A signal socket is screwed to the top of an encoder housing that must keep out coolant (IP65), 5,000 a year, and the joint between them needs a seal. All sizes are centred on the socket: its flange is 38 square, its insert 24 across, and its M3 screws stand on a 31 square; the housing has an opening 33 square with a screw column in each corner, and round it a recess 44 across and 0.8 deep, outside which the flange's corners meet bare metal.

The joint is flat, so a flat seal will do, cut from nitrile sheet on a steel-rule die.

At 1 thick in a recess of 0.8 it is squeezed by a fifth once the flange's corners touch metal, and the fitter can't overtighten it. The outline is the flange's 38 square trimmed to a 43.4 circle, 0.3 clear of the recess all round. Halfway along each side it bears on a strip of (38 - 33) / 2 = 2.5.

Notches of 3.4 round the screws locate it, and the rubber seals inside them, so no screw thread offers a leak path. The hole is 28, 2 clear of the insert on every side, so that the gasket drops over it without snagging.

The part in build123d (millimetres):

```python
"""Encoder gasket."""

from build123d import *

SIGNAL = dict(flange=38, holes=31, seat=44, barrel=32, insert=24, pin=1.5, cup=2, edge=0.6)
SOCKET_HOLE = 3.4
GASKET_T = 1
GASKET_PLAY, GASKET_SEAT_PLAY = 4, 0.6  # round the socket's insert, and in the seat


def square(side):
    return [(x * side / 2, y * side / 2) for x, y in ((1, 1), (-1, 1), (-1, -1), (1, -1))]


def gasket_outline(socket):
    """It seals inside the four screws, which locate it by its notches."""
    with BuildSketch() as shape:
        Rectangle(socket["flange"], socket["flange"])
        Circle((socket["seat"] - GASKET_SEAT_PLAY) / 2, mode=Mode.INTERSECT)
        with Locations(square(socket["holes"])):
            Circle(SOCKET_HOLE / 2, mode=Mode.SUBTRACT)
    return shape.sketch


socket = SIGNAL

with BuildPart() as sheet:
    extrude(gasket_outline(socket), GASKET_T)
    Hole((socket["insert"] + GASKET_PLAY) / 2)

result = sheet.part
```
